The saddle crosses the beam of a milling machine and carries the upright axis. Datum: the middle of its four X carriages, in the plane of their tops. Sizes in mm.

- X carriages: 128 left and right, 78 up and down; M5 threads facing forward, 36 across by 32 high.
- X nut housing: 1.5 behind datum, with a 1.5 shim, ground to fit, that fills the gap; centred 19 left; M6 threads 34 across by 44 high, two 4 mm pins. Screw axis 35 behind datum.
- Z rails: 20 wide, 160 apart, from 104 below to 381 above, seats 77.5 forward. Side wedges and M5 screws at 60 pitch, one extra 84 below.
- Z screw supports: 70 wide, 33 behind the rail seats; M6 threads 54 apart, at 318 and 333 up and 89 down.
- Z motor plate: 383 up; M8 at 68 left and right, 28 and 50 behind the rail seats; two 6 mm locating pins at 22 left and right, 55 behind the rail seats.
- Oil manifold, on the back: 13.5 forward; M5 at 49 left and right, 233 up.
- Oil tube clip, on the back: 2.5 forward; M4 at 15 left, 47.5 down.

Spindle: 200 forward, 800 N sideways. Oil hoses pass through. Yearly need: 150.

Two jobs set the form: a wide hold on the X carriages and a tall, narrow bed for the Z rails. One grey iron sand casting does both. Low wings reach the carriages and an upright body carries the rails.

The cut acts 235 mm in front of the X screw, so its yaw is 800 × 0.235 = 188 N m. Carriages 256 mm apart take it with about 370 N each.

The body is 198 mm wide. That leaves a shoulder outside each rail, and the inner carriage screws, 110 mm from centre, stay reachable from the front. The wings are 20 mm thick, 22.5 at the carriage seats, with ribs running up to the body.

A channel 90 mm wide and 45 mm deep takes the screw, with raised pads for its supports. The wedges sit between the rails and push them outward against the shoulders. Two holes in the channel's web pass the oil hoses.

The front is milled with the saddle lying on its carriage seats, so the plane of the Z rails is parallel to that of the X carriages.

The model, in FreeCAD:

```python
"""Saddle: x up, y to the left, z forward. The origin is in the plane of the Z rail seats, 77.5 in front of the brief's datum."""

import FreeCAD as App
import Part
from FreeCAD import Vector
from math import radians, tan

DRAFT = 1  # on moulded walls
STOCK = 4  # on cast faces that are milled
PITCH = {3: 0.5, 4: 0.7, 5: 0.8, 6: 1, 8: 1.25, 12: 1.75, 16: 2}
TAP_DRILL = {3: 2.5, 4: 3.3, 5: 4.2, 6: 5, 8: 6.8, 12: 10.2, 16: 14}
CLEARANCE = {3: 3.4, 4: 4.5, 5: 5.5, 6: 6.6, 8: 9, 12: 13.5}
COUNTERBORE = {3: 6.5, 5: 10, 6: 11, 8: 15}
SMALL_DOWEL = (6, 20)
HOUSING_PIN = (4, 12)
CLAMPING_HOLE = 6.6  # holds a casting down while it is milled
RAIL_W = 20
RAIL_PITCH = 60
GUIDE_H = 30
CARRIAGE_W = 44
CARRIAGE_HOLES = (36, 32)
SHOULDER_H = 3.5
WEDGE_W = 18
WEDGE_HOLE = 8
WEDGE_ANGLE = 30
GROOVE_DEPTH = 8
GROOVE_RELIEF = 0.5
HOUSING_L = 60
HOUSING_W = 62
HOUSING_UP = 33.5
HOUSING_HOLES, HOUSING_COUNTERBORE = (34, 44), 12
PIN_PLAY_IN_CASTING = 1
SHIM_T = 1.5  # ground to fit, so that the nut runs in line with the supports
SUPPORT_W = 70
SUPPORT_AXIS = 28
SUPPORT_HOLES = 54
FIXED_L = 27
FIXED_HOLES = 15
CAP_T = 6
FLOATING_L = 20
SADDLE_DEPTH, WING_T, WING_X, WING_H = 77.5, 22.5, 166, 108
BODY_X, BODY_TOP, BODY_BACK, CHANNEL_X, CHANNEL_DEPTH = 99, 383, 64, 45, 45
BAND_X, BAND_AT, BAND_H, CROWN_H, WING_RIB_T = 106, 149, 14, 22, 14
WING_RELIEF = 2.5
WEB_HOLES = [(a, c) for a in (-52, 190) for c in (-32, 32)]  # the oil lines to Z pass through the last two
Z_PLATE_BACK = 70
Z_PLATE_SCREWS, Z_PLATE_DOWELS = [(c, u) for c in (-68, 68) for u in (-28, -50)], [(-22, -55), (22, -55)]
OUTLET_PITCH = 16
MANIFOLD_END = 18
MANIFOLD_EAR_AT = -7
X_OUTLET_COUNT = 6
SADDLE_MANIFOLD = 240
CLIP_ARM = 8.5


def row(first, count):
    return tuple(first + RAIL_PITCH * k for k in range(count))


SIDES = (-1, 1)
SCREW_Z = -5
X_RAIL_Y = 78  # half the distance between the rails
X_CARRIAGE_X = 128  # half the distance between the carriages
X_NUT_X = 19  # the middle of the nut housing's seat, from the middle of the carriages
Z_RAIL_Y = 80
Z_RAIL_ENDS = (-104, 381)
Z_RAIL_HOLES = (-84, *row(-54, 8))
Z_WEDGES = row(-24, 7)
Z_FIXED, Z_FLOATING = 306, -79  # inner faces of the two supports
EAST, UP, DOWN = Vector(1, 0, 0), Vector(0, 0, 1), Vector(0, 0, -1)


def corners(size_x, size_y):
    return [(a * size_x / 2, c * size_y / 2) for a, c in ((-1, -1), (1, -1), (1, 1), (-1, 1))]


def block(x0, x1, y0, y1, z0, z1):
    corner = Vector(min(x0, x1), min(y0, y1), min(z0, z1))
    return Part.makeBox(abs(x1 - x0), abs(y1 - y0), abs(z1 - z0), corner)


def prism(points, start, end):
    """A section of (y, z) points that runs along x."""
    outline = Part.makePolygon([Vector(start, y, z) for y, z in points + points[:1]])
    return Part.Face(outline).extrude(Vector(end - start, 0, 0))


def cross_prism(points, start, end):
    """A section of (x, z) points that runs along y."""
    outline = Part.makePolygon([Vector(x, start, z) for x, z in points + points[:1]])
    return Part.Face(outline).extrude(Vector(0, end - start, 0))


def pad(x0, x1, y0, y1, z0, z1, r=3, draft=DRAFT):
    """A rounded rectangle at z0 that is drawn up or down to z1, narrowing by the draft."""
    d = abs(z1 - z0) * tan(radians(draft))
    along = prism([(y0, z0), (y1, z0), (y1 - d, z1), (y0 + d, z1)], x0 + r, x1 - r)
    across = cross_prism([(x0, z0), (x1, z0), (x1 - d, z1), (x0 + d, z1)], y0 + r, y1 - r)
    bottom_r, top_r = (r, r - d) if z1 > z0 else (r - d, r)
    rounds = []
    for x, y, turn in ((x1 - r, y1 - r, 0), (x0 + r, y1 - r, 90), (x0 + r, y0 + r, 180), (x1 - r, y0 + r, 270)):
        centre = Vector(x, y, min(z0, z1))
        cone = Part.makeCone(bottom_r, top_r, abs(z1 - z0), centre, UP, 90)
        cone.rotate(centre, UP, turn)
        rounds.append(cone)
    return along.fuse([across] + rounds).removeSplitter()


def drill(kind, d, depth, up, spots):
    """Like holes whose mouths look along up. kind: drill, flat (a counterbore), ream or tap."""
    rods = [(d, depth)]
    if kind == "tap":
        rods.append((TAP_DRILL[d], depth + 3 * PITCH[d]))
    elif kind == "ream":
        rods.append((d - 0.2, depth + 1.5))
    return [Part.makeCylinder(width / 2, deep + 1, Vector(spot) + up, up * -1) for spot in spots for width, deep in rods]


def blend(casting, r, z, x0, x1, y0, y1):
    """Rounds the inside corners of a casting that lie at one height, with their middles in a rectangle."""
    solid = casting.Solids[0]
    inside = []
    for e in solid.Edges:
        middle = e.CenterOfMass
        if x0 < middle.x < x1 and y0 < middle.y < y1 and all(abs(p.z - z) < 0.01 for p in e.discretize(Number=5)):
            inside.append(e)
    return solid.makeFillet(r, inside)


def wedge_flank(z):
    """How far the sloping wall of a wedge groove lies from the rail's middle."""
    return RAIL_W / 2 + WEDGE_W + z * tan(radians(WEDGE_ANGLE))


def guideway():
    """Two rail seats, each between a shoulder and a groove for the wedges."""
    x0, x1 = Z_RAIL_ENDS[0] - 20, Z_RAIL_ENDS[1] + 20
    inner = RAIL_W / 2 - GROOVE_RELIEF
    section = [(inner, -GROOVE_DEPTH), (wedge_flank(-GROOVE_DEPTH), -GROOVE_DEPTH), (wedge_flank(SHOULDER_H + 1), SHOULDER_H + 1), (inner, SHOULDER_H + 1)]
    cuts = []
    for s in SIDES:
        cuts.append(block(x0, x1, s * (Z_RAIL_Y + 24), s * (Z_RAIL_Y - 42), SHOULDER_H, SHOULDER_H + STOCK + 5))
        cuts.append(block(x0, x1, s * (Z_RAIL_Y + RAIL_W / 2), s * (Z_RAIL_Y - RAIL_W / 2 - 2), 0, SHOULDER_H + 5))
        cuts.append(prism([(s * (Z_RAIL_Y - out), z) for out, z in section], x0, x1))
    return cuts


def guideway_holes():
    rail_spots = [(x, s * Z_RAIL_Y, 0) for s in SIDES for x in Z_RAIL_HOLES]
    wedge_spots = [(x, s * (Z_RAIL_Y - RAIL_W / 2 - WEDGE_HOLE), -GROOVE_DEPTH) for s in SIDES for x in Z_WEDGES]
    support_spots = [(Z_FIXED + CAP_T + FIXED_L / 2 + x, y, SADDLE_PAD_Z) for x, y in corners(FIXED_HOLES, SUPPORT_HOLES)]
    support_spots += [(Z_FLOATING - FLOATING_L / 2, s * SUPPORT_HOLES / 2, SADDLE_PAD_Z) for s in SIDES]
    return drill("tap", 5, 13, UP, rail_spots) + drill("tap", 5, 11.5, UP, wedge_spots) + drill("tap", 6, 15.5, UP, support_spots)


HOUSING_TOP = SCREW_Z + HOUSING_UP + SHIM_T - GUIDE_H
CARRIAGE_SEAT, HOUSING_SEAT = 15, 22
DECK_PAD_L, DECK_PAD_STOCK, DECK_SHOULDER_W, DECK_SHOULDER_H = 64, 7, 8, 4


def on_deck(x, y, z):
    """A point given from the plane of the X carriages' tops, where x runs along the X rails."""
    return Vector(-y, x, z - SADDLE_DEPTH)


def carriage_spots():
    return corners(2 * X_CARRIAGE_X, 2 * X_RAIL_Y)


def deck_pad_outlines():
    """Under a moving casting: (x0, x1, y0, y1, whether it has a shoulder) for each carriage."""
    out = []
    for x, y in carriage_spots():
        wall = y < 0
        y0 = y - CARRIAGE_W / 2 - (DECK_SHOULDER_W if wall else 2)
        y1 = y + CARRIAGE_W / 2 + 2
        out.append((x - DECK_PAD_L / 2, x + DECK_PAD_L / 2, y0, y1, wall))
    return out


def deck_pads(casting, under):
    """Adds the cast pads for carriages and nut housing, below a face that lies so far above the carriages."""
    outlines = [(-y1, -y0, x0, x1, -DECK_PAD_STOCK) for x0, x1, y0, y1, _ in deck_pad_outlines()]
    outlines.append((-HOUSING_W / 2 - 2, HOUSING_W / 2 + 2, X_NUT_X - HOUSING_L / 2, X_NUT_X + HOUSING_L / 2, HOUSING_TOP - STOCK))
    for x0, x1, y0, y1, z in outlines:
        room = block(x0 - 2.5, x1 + 2.5, y0 - 2.5, y1 + 2.5, WING_BACK - 15, WING_BACK + 5)
        foot = casting.common(room).fuse(pad(x0, x1, y0, y1, under - SADDLE_DEPTH, z - SADDLE_DEPTH)).removeSplitter()
        middle = (x0 + x1) / 2
        lower = foot.common(block(x0 - 5, middle, y0 - 5, y1 + 5, WING_BACK - 20, WING_BACK + 10))
        upper = foot.common(block(middle, x1 + 5, y0 - 5, y1 + 5, WING_BACK - 20, WING_BACK + 10))
        lower = blend(lower, 2, WING_BACK, x0 - 0.1, middle - 0.1, y0 - 0.1, y1 + 0.1)
        upper = blend(upper, 2, WING_BACK, middle + 0.1, x1 + 0.1, y0 - 0.1, y1 + 0.1)
        casting = casting.cut(room).fuse([lower, upper]).removeSplitter()
    return casting


def deck_seats():
    def seat(x0, x1, y0, y1, z, stock):
        a, b = on_deck(x0 - 1, y0, z), on_deck(x1 + 1, y1, z - stock - 5)
        return block(a.x, b.x, a.y, b.y, a.z, b.z)

    seats = []
    for x0, x1, y0, y1, wall in deck_pad_outlines():
        if wall:
            seats.append(seat(x0, x1, y0 - 1, y1 + 1, -DECK_SHOULDER_H, DECK_PAD_STOCK - DECK_SHOULDER_H))
            seats.append(seat(x0, x1, y0 + DECK_SHOULDER_W, y1 + 1, 0, DECK_SHOULDER_H))
        else:
            seats.append(seat(x0, x1, y0 - 1, y1 + 1, 0, DECK_PAD_STOCK))
    seats.append(seat(X_NUT_X - HOUSING_L / 2, X_NUT_X + HOUSING_L / 2, -HOUSING_W / 2 - 3, HOUSING_W / 2 + 3, HOUSING_TOP, STOCK))
    return seats


def deck_holes(top, housing_face):
    """Counterbored holes for carriages and nut housing; top and housing_face are the heights of their mouths."""
    carriage = [on_deck(x + dx, y + dy, top) for x, y in carriage_spots() for dx, dy in corners(*CARRIAGE_HOLES)]
    housing = [on_deck(X_NUT_X + x, y, housing_face) for x, y in corners(*HOUSING_HOLES)]
    return (
        drill("drill", CLEARANCE[5], top + 1, UP, carriage)
        + drill("flat", COUNTERBORE[5], top - CARRIAGE_SEAT, UP, carriage)
        + drill("drill", CLEARANCE[6], housing_face + 1, UP, housing)
        + drill("flat", HOUSING_COUNTERBORE, housing_face - HOUSING_SEAT, UP, housing)
    )


def deck_pin_holes():
    spots = [on_deck(X_NUT_X, s * HOUSING_HOLES[1] / 2, HOUSING_TOP) for s in SIDES]
    return drill("drill", HOUSING_PIN[0] + PIN_PLAY_IN_CASTING, HOUSING_PIN[1] / 2, DOWN, spots)


X_LOOP_Y, X_LOOP_AT = 39, 15  # where the oil line rolls in the beam's recess, under the X screw
WING_FACE = WING_T - SADDLE_DEPTH
SADDLE_PAD_Z = SCREW_Z - SUPPORT_AXIS
SADDLE_PADS = ((Z_FIXED, Z_FIXED + CAP_T + FIXED_L + 6), (2 - WING_H, Z_FLOATING + 4))
SADDLE_SEATS = [block(x0 - 1, x1 + 1, -SUPPORT_W / 2 - 3, SUPPORT_W / 2 + 3, SADDLE_PAD_Z, SADDLE_PAD_Z + STOCK + 5) for x0, x1 in SADDLE_PADS]
SADDLE_END = block(BODY_TOP, BODY_TOP + STOCK + 6, -BAND_X - 3, BAND_X + 3, -BODY_BACK - 8, SHOULDER_H + STOCK)
SADDLE_WAYS = drill("drill", CLAMPING_HOLE, SADDLE_DEPTH - CHANNEL_DEPTH, UP, [(x, y, -CHANNEL_DEPTH) for x, y in WEB_HOLES])
WING_BACK = WING_RELIEF - SADDLE_DEPTH
MANIFOLD_EAR_Y = OUTLET_PITCH * (X_OUTLET_COUNT - 1) / 2 + MANIFOLD_END / 2
SADDLE_HOLES = (
    drill("tap", 5, 10, DOWN, [(SADDLE_MANIFOLD + MANIFOLD_EAR_AT, s * MANIFOLD_EAR_Y, -BODY_BACK) for s in SIDES])  # manifold screws
    + drill("tap", 8, 17, EAST, [(BODY_TOP, y, z) for y, z in Z_PLATE_SCREWS])  # motor plate screws
    + drill("ream", SMALL_DOWEL[0], SMALL_DOWEL[1] / 2, EAST, [(BODY_TOP, y, z) for y, z in Z_PLATE_DOWELS])  # motor plate dowels
    + drill("tap", 4, 8, DOWN, [(-X_LOOP_Y - CLIP_ARM, X_LOOP_AT, WING_BACK)])  # tube clip screw
)


def support_pads(casting):
    """Adds the cast pads for the screw's supports to the floor of the channel."""
    slope = tan(radians(DRAFT))
    z0, z1 = -CHANNEL_DEPTH - 10, 0
    # the body's lower end bounds the foot of the floating support's pad
    body = cross_prism([(-WING_H + (z0 - WING_FACE) * slope, z0), (BODY_TOP, z0), (BODY_TOP, z1), (-WING_H + (z1 - WING_FACE) * slope, z1)], -BODY_X, BODY_X)
    y = SUPPORT_W / 2 + 2
    for x0, x1 in SADDLE_PADS:
        room = block(x0 - 3, x1 + 3, -y - 2.5, y + 2.5, -CHANNEL_DEPTH - 5, SADDLE_PAD_Z + STOCK + 5)
        foot = block(x0 - 3, x1 + 3, -y - 2.5, y + 2.5, -CHANNEL_DEPTH - 5, -CHANNEL_DEPTH)
        foot = foot.fuse(pad(x0, x1, -y, y, -CHANNEL_DEPTH - 1, SADDLE_PAD_Z + STOCK, draft=2)).removeSplitter()
        foot = blend(foot, 2, -CHANNEL_DEPTH, x0 - 0.1, x1 + 0.1, -y - 0.1, y + 0.1).common(body)
        casting = casting.cut(room).fuse(foot).removeSplitter()
    return casting


def saddle_body():
    """The saddle as moulded: two wings for the X carriages, and the upright channel that carries the Z rails."""
    top, front = BODY_TOP + STOCK + 1, SHOULDER_H + STOCK
    slope = tan(radians(DRAFT))
    body = pad(-WING_H, top, -BODY_X, BODY_X, WING_FACE, front)
    back = pad(0, top, -BODY_X, BODY_X, WING_FACE, -BODY_BACK)
    wings = pad(-WING_H - 3, WING_H + 1, -WING_X, WING_X, WING_FACE, WING_BACK)

    # the part of the body between the wings, up to the plane of their upper sides
    z0, z1 = WING_BACK - 10, front + 10
    between = cross_prism([(-WING_H - 50, z0), (WING_H + 1 + (z0 - WING_FACE) * slope, z0), (WING_H + 1 + (z1 - WING_FACE) * slope, z1), (-WING_H - 50, z1)], -WING_X - 10, WING_X + 10)
    saddle = wings.fuse(body.common(between)).removeSplitter()
    saddle = blend(saddle, 2, WING_FACE, -WING_H - 0.1, WING_H, -BODY_X - 0.1, BODY_X + 0.1)
    saddle = saddle.fuse(body.fuse(back).cut(between)).removeSplitter()

    for x0, x1, depth in ((BAND_AT - BAND_H / 2, BAND_AT + BAND_H / 2, BODY_BACK - 2), (BODY_TOP - CROWN_H, top, Z_PLATE_BACK)):
        saddle = saddle.fuse(pad(x0, x1, -BAND_X, BAND_X, WING_FACE, -2)).removeSplitter()
        saddle = saddle.fuse(pad(x0, x1, -BAND_X, BAND_X, WING_FACE, -depth)).removeSplitter()

    rib = pad(-WING_RIB_T / 2, WING_RIB_T / 2, -WING_X + 2, WING_X - 2, WING_FACE, -6, draft=2)
    rib = rib.common(prism([(-WING_X, WING_FACE), (WING_X, WING_FACE), (WING_X, WING_FACE + 2), (BODY_X, -6), (-BODY_X, -6), (-WING_X, WING_FACE + 2)], -WING_RIB_T, WING_RIB_T))
    saddle = saddle.fuse(rib).removeSplitter()
    saddle = saddle.fuse(pad(-48, -30, -BAND_X + 2, BAND_X - 2, WING_FACE, -12)).removeSplitter()

    channel = prism([(2 - CHANNEL_X, -CHANNEL_DEPTH), (CHANNEL_X - 2, -CHANNEL_DEPTH), (CHANNEL_X, front), (-CHANNEL_X, front)], -top - 10, top + 10)
    channel = channel.makeFillet(2, [e for e in channel.Edges if e.Length > top and e.CenterOfMass.z < 1 - CHANNEL_DEPTH])
    saddle = saddle.cut(channel).removeSplitter()

    return deck_pads(support_pads(saddle), 3)


saddle = saddle_body()
for cut in deck_seats() + SADDLE_SEATS + [SADDLE_END] + guideway():
    saddle = saddle.cut(cut)
saddle = saddle.removeSplitter()
saddle = saddle.cut(guideway_holes() + SADDLE_WAYS + deck_holes(WING_T, SADDLE_DEPTH - CHANNEL_DEPTH) + deck_pin_holes() + SADDLE_HOLES)

result = saddle.removeSplitter()
Part.show(result)
```
